We need the top surface of a small UAV's detachable right wing, 100 a year. Datum is the leading edge at the root; x runs outboard, y aft, z up from the chord plane. The panel is 1,410 long. Its chord runs from y 0–270 at the root to y 48–230 at the tip.

Inside lie a 25 mm spar tube to x 520 (centre y 78, z 9.7 at the root, y 86, z 8.3 at its end), seven ribs, and foam webs at 20, 35.5, 48 and 62% of the chord. The bottom skin meets yours at both edges.

An aileron of constant section fills the trailing edge from x 480 to 1,350. Its top falls 11.3° to the chord plane, and it needs the last 42.6 mm of chord. The front edge of its opening lies on a 6 mm spruce spar, glued to both skins. Two M5 cap screws go in from above at x 305, y 105 and 175; an M3 strap screw sits at x 21.4, y 104. Air load averages 1.4 kPa. Full sun and salt air.

This is a large, shallow, gently curved sheet, so I vacuum-form it in ASA, which stands sunlight, and trim the edges and openings on a router. At 100 a year one forming tool is enough.

The wall is 0.8 mm. The widest strip between webs is about 42 mm, and 1.4 kPa bends it to only about 2 MPa. Behind the last web up to 103 mm is free at the root, which gives about 12 MPa; ASA carries both.

The spar sets the height. The crest stands 27 mm above the chord plane at the root and falls to 18 at the tip, which leaves about 2 mm over the end of the 25 mm tube.

The rear of the section is straight, at the aileron's 11.3°, for at least 56 mm of chord. That is more than the aileron's 42.6 mm, so skin and aileron line up along the whole opening. Two 10 mm holes pass the M5 screw heads, and a 3.4 mm hole takes the strap screw.

The part in CadQuery (millimetres):

```python
"""Starboard upper wing skin.

It is the port skin mirrored, so x runs inboard here: the root is at x 0, the tip at x -1410."""

import math
import cadquery as cq
from cadquery import Vector

M3_CLEAR = 3.4
SKIN = 0.8
JOINT_GAP = 0.6
TOP_SLOPE, FLAT_SLOPE, EDGE = 0.2, 0.034, 1  # the straight faces that end in the trailing edge, and half its thickness
WING = dict(span=1410, root=(0, 270, 27), tip=(48, 230, 18), surface=(480, 1350))
STRAP_Y, STRAP_REACH = 104, 22
NOSE_R = 5.2
COVE = 6.4
BOOM_X = 305
POST_Y = (105, 175)


def stations(first, last, count):
    return [first + (last - first) * k / count for k in range(count + 1)]


def aerofoil(lead, trail, height, tail=EDGE, slope=TOP_SLOPE):
    """(y, z) along the upper face of a flat-bottomed aerofoil: its curved part from the nose on, then the trailing edge."""
    chord = trail - lead
    straight = min(0.66 * (height - tail) / slope, 0.36 * chord)
    join = Vector(trail - straight, tail + slope * straight)
    crest, lean = Vector(lead + 0.33 * chord, height), Vector(1, -slope) * (0.2 * straight)
    nose = (Vector(lead, 0), Vector(lead, 0.55 * height), Vector(lead + 0.15 * chord, height), crest)
    back = (crest, crest + Vector(0.17 * chord, 0), join - lean, join)

    def curve(s, t):
        return s[0] * (1 - t) ** 3 + s[1] * (3 * t * (1 - t) ** 2) + s[2] * (3 * t * t * (1 - t)) + s[3] * t ** 3

    return [curve(nose, t) for t in stations(0, 1, 8)] + [curve(back, t) for t in stations(0, 1, 5)[1:]] + [Vector(trail, tail)]


SWEEP = math.atan2(WING["tip"][1] - WING["root"][1], WING["span"])


def face_at(x):
    sizes = [a + (b - a) * x / WING["span"] for a, b in zip(WING["root"], WING["tip"])]
    return [Vector(x, p.x, p.y) for p in aerofoil(*sizes, slope=TOP_SLOPE * math.cos(SWEEP))]


def skin_points(x, inset):
    """The points of the wing's upper face at station x, moved in by a wall."""
    here, inner, outer = face_at(x), face_at(x - 0.5), face_at(x + 0.5)
    moved = []
    for k, p in enumerate(here):
        if k == 0:
            along = Vector(0, 0, 1)
        elif k >= len(here) - 2:
            along = here[-1] - here[-2]
        else:
            along = here[k + 1] - here[k - 1]
        across = outer[k] - inner[k]
        normal = across.cross(along).normalized()
        moved.append(p - normal * inset + across * (normal.x * inset))
    return moved


def face_edges(points):
    return [
        cq.Edge.makeSpline(points[:-1], parameters=list(range(len(points) - 1))),
        cq.Edge.makeLine(points[-2], points[-1]),
    ]


def profile(x):
    outer, inner = skin_points(x, 0), skin_points(x, SKIN)
    return cq.Wire.assembleEdges([
        *face_edges(outer),
        cq.Edge.makeLine(outer[-1], inner[-1]),
        *face_edges(inner),
        cq.Edge.makeLine(inner[0], outer[0]),
    ])


WEDGE = (math.atan(TOP_SLOPE) + math.atan(FLAT_SLOPE)) / 2  # half the angle at a trailing edge
APEX = NOSE_R / math.tan(WEDGE)  # from a hinge to where its faces would meet
SURFACE_CHORD = APEX - 2 * EDGE / (TOP_SLOPE + FLAT_SLOPE)


def hinge_at():
    """On the control surface's hinge, from its inner end: x along it, z square to the flat face."""
    return (
        cq.Location((0, WING["root"][1], 0), (0, 0, 1), math.degrees(SWEEP))
        * cq.Location((WING["surface"][0], 0, -EDGE), (1, 0, 0), math.degrees(math.atan(FLAT_SLOPE)))
        * cq.Location((0, -SURFACE_CHORD, NOSE_R))
    )


def from_above(place, x0, x1, y0, y1, z):
    corners = [(place * cq.Location((x, y, -NOSE_R))).toTuple()[0] for x, y in ((x0, y0), (x1, y0), (x1, y1), (x0, y1))]
    return [Vector(p[0], p[1], z) for p in corners]


def surface_bay():
    """The bay of the control surface, cut square to the flat of the skin at its trailing edge."""
    length = WING["surface"][1] - WING["surface"][0]
    outline = cq.Wire.makePolygon(from_above(hinge_at(), 0, length, -COVE, 70, 9), close=True)
    bay = cq.Face.makeFromWires(outline)
    bay = bay.fillet2D(3, bay.Vertices())
    root, tip = skin_points(0, 0), skin_points(WING["span"], 0)
    way = (tip[-1] - root[-1]).cross(root[-1] - root[-2]).normalized()
    return cq.Solid.extrudeLinear(bay.translate(way * -30), way * 60)


def wing_top(skin, x, y):
    """A plane on the outside of the skin, above a point."""
    through = cq.Edge.makeLine(Vector(x, y, 0), Vector(x, y, 50)).intersect(skin)
    top = max(through.Vertices(), key=lambda v: v.Z)
    face = min(skin.Faces(), key=lambda f: f.distance(top))
    return cq.Plane(origin=top.toTuple(), normal=face.normalAt(top.Center()).toTuple())


def make_port_upper_wing_skin():
    skin = cq.Solid.makeLoft([profile(0), profile(WING["span"])], True)
    strap_hole = (
        cq.Workplane(wing_top(skin, STRAP_REACH - JOINT_GAP, STRAP_Y))
        .circle(M3_CLEAR / 2)
        .extrude(5, both=True)
    )
    post_holes = cq.Workplane("XY").pushPoints([(BOOM_X, y) for y in POST_Y]).circle(10 / 2).extrude(40)
    return (
        cq.Workplane(obj=skin)
        .cut(cq.Workplane(obj=surface_bay()))
        .cut(strap_hole)
        .cut(post_holes)
    )


result = make_port_upper_wing_skin().mirror("YZ")
```
